We need a spring for the rear wheel arms on the left side of a tracked snow vehicle. It must press the wheel down with 0.2 N m about the arm's pivot when the arm is level, and still press at 15° of droop. The arm also rises 15°.

It sits round a bush 9 mm across, between the arm's outer face and a washer 8.5 mm further out. One end reacts on a fixed 4 mm pin, 12 mm above the pivot. The other presses down on the 8 mm wheel axle, 20 mm behind the pivot when level. The pin ends 6 mm beyond the arm's outer face; the axle runs on past the washer. Wet snow gets in. 50 a year.

A torsion spring fits the narrow room round the bush and needs no brackets, since its legs bear directly on pin and axle. I coil it from 1.6 mm 301 spring wire, which resists the wet.

With the arm level, the coil's mean radius is 5.6, which leaves 0.3 mm round the bush. About 3.46 turns at 1.8 mm pitch take up 7.8 mm of the 8.5. With a third of the legs counted, some 130 mm of wire bends: 190,000 x 0.322 / 130 = 470 N mm per radian, or 8.2 per degree. Wound up 24° at level, it gives 0.2 N m. At full droop 9° remain. At full rise it is 39° and 0.32 N m, about 800 MPa, or nearly 900 on the inside of the coil, which is work for spring-hard wire only.

The load winds the coil tighter, and it still clears the bush by 0.2. The legs run on 3 mm past their contact with the pin and 4 mm past that with the axle, so they stay on as the arm moves.

The program draws the spring free, not as fitted. Coiled to the shape that it has with the arm level, it would give nothing at level instead of 0.2 N m, and hang loose in droop. So the axle's leg stands 24° further down, which leaves 3.39 turns, at a mean radius of 5.71. Wound up by those 24°, the coil closes to 5.6.

The part in CadQuery (millimetres):

```python
"""Left arm spring, in its free shape, with the pin's leg turned as it is when fitted.

Z is the pivot's axis and points outward, X forward and Y down. The wire's middle starts the coil at z = 0, 1.1 mm outside the arm's outer face.
"""

import math
import cadquery as cq

ARM_L = 20
STOP_R = 12
STOP_D = 4
AXLE_D = 8
SPRING_R = 5.6  # radius and pitch are those with the arm level
SPRING_TURNS = 3
SPRING_PITCH = 1.8
SPRING_WIRE = 1.6
SPRING_PRELOAD = 24  # degrees that the spring is wound up with the arm level


def spring_legs(wire):
    """The angles at which the wire meets and leaves the coil with the arm level, and the legs' lengths."""
    fixed = math.degrees(math.acos((SPRING_R + STOP_D / 2 + wire / 2) / STOP_R))
    moving = math.degrees(math.acos((SPRING_R + AXLE_D / 2 + wire / 2) / ARM_L))
    return 90 - fixed, 180 + moving, STOP_R * math.sin(math.radians(fixed)) + 3, ARM_L * math.sin(math.radians(moving)) + 4


hand = 1
wire = SPRING_WIRE

start, end, short, long = spring_legs(wire)
turns = SPRING_TURNS + (start - end) % 360 / 360  # with the arm level
free_turns = turns - SPRING_PRELOAD / 360
growth = turns / free_turns  # the same wire in fewer turns makes a wider coil
coil = cq.Wire.makeHelix(
    SPRING_PITCH * growth, SPRING_PITCH * turns, SPRING_R * growth, lefthand=hand < 0
).rotate(cq.Vector(0, 0, 0), cq.Vector(0, 0, 1), -hand * start)

part = (
    cq.Workplane(cq.Plane(origin=coil.positionAt(0), normal=coil.tangentAt(0)))
    .circle(wire / 2)
    .sweep(coil, isFrenet=True)
)
for cap in part.faces("%PLANE").vals():
    out = cap.normalAt()
    length = short if cap.Center().z < SPRING_PITCH else long
    leg = cq.Solid.extrudeLinear(cap, cq.Vector(out.x, out.y, 0).normalized() * length)
    part = part.union(cq.Workplane(obj=leg))

result = part
```
